- Reserve buoyancy low in the bow of a survey boat, for when it is swamped. Each must displace at least 1.3 litres for good, even after years in a damp bilge.
- Datum: the corner where hull floor, bulkhead and an upright keelson meet.
- It is bonded to the floor and to the keelson, which is 36 mm high.
- Room: 153 mm forward of the bulkhead, and 128 mm up to some leads.
- The hull's side leans outward 35° from upright. At the forward end of the room it stands 37 mm from the keelson at the floor, and 111 mm at a height of 92 mm. Further aft it stands further out.
- Two a boat, 400 a year, one for each side.

The room widens upward, so a square block would waste most of it. I saw the outer face at 35 degrees, parallel to the hull's side. The block is 37 mm wide at the floor and 121 mm at its top, 120 mm high and 152 mm long. Its volume is 152 x 120 x 79 = 1.44 litres.

Closed-cell foam takes up only a little bilge water over the years, and the block has 0.14 litres, or 10%, to spare for that, so the lift lasts. The flat inner face and foot give the glue its area, and the outer face stays a few millimetres clear of the hull but for its lower forward corner.

Two square cuts and one bevel from standard bar make the piece without tooling. Its ends are alike, so turning it round makes it fit the other side.

CAD program (CadQuery, mm):

```python
"""Bilge float. Lies against its keelson, and widens upward with the hull.

Drawn for starboard: x runs outboard from the keelson, y forward and z up from the floor.
The origin is at the middle of the length, 76 mm forward of the datum at the bulkhead.
"""

import math
import cadquery as cq

BILGE_FLOAT = (152, 120, 79, 35)  # length, height, width at half height, and the bevel that follows the hull's side

long, high, wide, bevel = BILGE_FLOAT
lean = high / 2 * math.tan(math.radians(bevel))

result = (
    cq.Workplane("XZ")
    .polyline([(0, 0), (wide - lean, 0), (wide + lean, high), (0, high)])
    .close()
    .extrude(long / 2, both=True)
)
```
